- Sets the heat on a griddle's plug-in control. It turns 270° between stops and must show off, warm and five heats.
- Datum: spindle axis, z = 0 at the top of the round turret it turns over.
- Spindle: 6 mm, knurled, with a flat 1.5 mm from the axis; it stands up to z = 6.5.
- Turret: 32 mm across. Around it, a shoulder 38 mm across lies at z = -2.5.
- Stop lug on the turret: 3 mm high, radius 11 to 14.8 mm, spanning 75°.
- Nearby handle: leaves a radius of 23.5 mm and bears the index mark for the settings.
- Angles, anticlockwise from above: index mark at 180°, middle of the stop lug at 45°; the spindle's flat faces -90° at off and 180° at full heat.
- Turned by greasy fingers; the spindle may bring heat of about 100 °C.
- 60,000 a year.

Warm, greasy and close to live parts: PBT-GF30 in a flame-retardant grade suits that, injection moulded and parted at the skirt's rim.

The knob is a cap 37 mm across and 11 mm high. Its cavity, 32.8 mm wide, drops over the turret, and the skirt ends 0.5 mm above the shoulder. Greasy fingers would slip on a smooth grip, so it has 24 upright ribs, 1.5 mm wide at the foot and 0.8 mm proud. They run down to the rim and narrow upward so that the mould still opens. The knob is 37.8 mm across the ribs, which leaves 4.6 mm to the handle.

A post on the axis has a D-shaped bore of 5.8 mm. The 6 mm knurl cuts into it as the knob is pressed on, so no screw is needed, and the flat sets the angle.

A 3 mm rib runs from the post to the skirt, 0.8 mm above the turret. It meets the lug at both ends of the 270°, so the stop load goes into the case and not into the thermostat. Seven marks, 45° apart and 0.4 mm deep, are sunk in the top for the settings. The marks are all alike and alone couldn't tell off from full heat, so OFF, W and 1 to 5 are sunk beside them in the dished middle, 3 mm high and 0.4 mm deep, with 5 at the mark on the flat's side and OFF at the other end of the row. Each reads inward from its mark, so at the index it stands upright for a cook in front of the griddle.

CAD program (CadQuery, mm):

```python
"""Knob, about the spindle's axis. z = 0 lies 13.5 mm below the brief's datum, the top of the turret."""

from math import radians, sqrt, tan
import cadquery as cq

DRAFT = 1
KNOB_D = 37
KNOB_Z0 = 11.5
KNOB_Z1 = 22.5
KNOB_RANGE = (-90, 180)
TICK_STEP = 45
TURRET_D, TURRET_Z, SPINDLE_D, SPINDLE_FLAT, SPINDLE_Z, KNURL_BITE = 32, 13.5, 6, 1.5, 20, 0.1
GRIP_RIBS, GRIP_RIB_W, GRIP_RIB_H = 24, 1.5, 0.8
LEGENDS = ("5", "4", "3", "2", "1", "W", "OFF")  # mark by mark, from the flat's side
LEGEND_X, LEGEND_W, LEGEND_H, STROKE_W = -9.6, 2.25, 3, 0.45


def inset(height, draft=DRAFT):
    """How far a drafted wall leans in over this height."""
    return height * tan(radians(draft))


skirt_r = KNOB_D / 2
grip_r = (KNOB_D - 0.8) / 2
cavity_r = (TURRET_D + 0.8) / 2
boss_r = (SPINDLE_D + 4) / 2
boss_z = TURRET_Z + 0.5

# half section: dished top, grip, skirt, cavity and spindle boss
knob = (
    cq.Workplane("XZ")
    .polyline([
        (0, KNOB_Z1 - 0.3),
        (10.5 - inset(0.3, 30), KNOB_Z1 - 0.3),
        (10.5, KNOB_Z1),
        (grip_r - inset(KNOB_Z1 - KNOB_Z0, 1.5), KNOB_Z1),
        (grip_r - inset(2, 1.5), KNOB_Z0 + 2),
        (skirt_r - inset(2), KNOB_Z0 + 2),
        (skirt_r, KNOB_Z0),
        (cavity_r, KNOB_Z0),
        (cavity_r - inset(SPINDLE_Z - KNOB_Z0, 2), SPINDLE_Z),
        (boss_r, SPINDLE_Z),
        (boss_r - inset(SPINDLE_Z - boss_z), boss_z),
        (0, boss_z),
    ])
    .close()
    .revolve(360, (0, 0, 0), (0, 1, 0))
)
knob = knob.edges(">Z").edges(cq.selectors.RadiusNthSelector(-1)).fillet(1.8)

# rib from the boss to the wall, narrowing downward
rib_x0, rib_x1 = -TURRET_D / 2 - 0.8, -4
rib = (
    cq.Workplane("YX", origin=(0, 0, SPINDLE_Z))
    .center(0, (rib_x0 + rib_x1) / 2)
    .rect(3, rib_x1 - rib_x0)
    .extrude(SPINDLE_Z - TURRET_Z - 0.8, taper=DRAFT)
)
knob = knob.union(rib)

# the spindle's knurl cuts into this bore
bore_r = SPINDLE_D / 2 - KNURL_BITE
flat_y = sqrt(bore_r**2 - SPINDLE_FLAT**2)
bore = (
    cq.Workplane("XY", origin=(0, 0, TURRET_Z))
    .moveTo(SPINDLE_FLAT, flat_y)
    .threePointArc((-bore_r, 0), (SPINDLE_FLAT, -flat_y))
    .close()
    .extrude(SPINDLE_Z - TURRET_Z)
)
knob = knob.cut(bore)

# off, warm and five heats
ticks = (
    cq.Workplane("XY", origin=(0, 0, KNOB_Z1))
    .polarArray(13.5, 180 - KNOB_RANGE[1], TICK_STEP, 7, fill=False)
    .rect(4, 1)
    .extrude(-0.4)
)
knob = knob.cut(ticks)

# legends, drawn as they stand at the index mark, then turned to their own marks
right, top = LEGEND_W - STROKE_W, (LEGEND_H - STROKE_W) / 2
strokes = {  # middle lines, as on a seven-segment display; m is the W's middle stem
    "a": (0, top, right, top),
    "b": (right, 0, right, top),
    "c": (right, -top, right, 0),
    "d": (0, -top, right, -top),
    "e": (0, -top, 0, 0),
    "f": (0, 0, 0, top),
    "g": (0, 0, right, 0),
    "m": (right / 2, -top, right / 2, 0),
}
figures = {"5": "acdfg", "4": "bcfg", "3": "abcdg", "2": "abdeg", "1": "bc", "W": "bcdefm", "O": "abcdef", "F": "aefg"}
for k, legend in enumerate(LEGENDS):
    for i, figure in enumerate(legend):
        start = LEGEND_X + i * (LEGEND_W + 0.6)
        for x0, y0, x1, y1 in [strokes[name] for name in figures[figure]]:
            groove = (
                cq.Workplane("XY", origin=(start + (x0 + x1) / 2, (y0 + y1) / 2, KNOB_Z1))
                .rect(x1 - x0 + STROKE_W, y1 - y0 + STROKE_W)
                .extrude(-0.7)  # 0.4 into the floor of the dish
                .rotate((0, 0, 0), (0, 0, 1), k * TICK_STEP - KNOB_RANGE[1])
            )
            knob = knob.cut(groove)

# upright ribs on the grip, from the rim to just below the rounded edge
grip_ribs = (
    cq.Workplane("XY", origin=(0, 0, KNOB_Z0))
    .polarArray(grip_r, 180 / GRIP_RIBS, 360 / GRIP_RIBS, GRIP_RIBS, fill=False)
    .rect(2 * GRIP_RIB_H, GRIP_RIB_W)
    .extrude(KNOB_Z1 - 2 - KNOB_Z0, taper=1.5)
)
knob = knob.union(grip_ribs)

result = knob
```
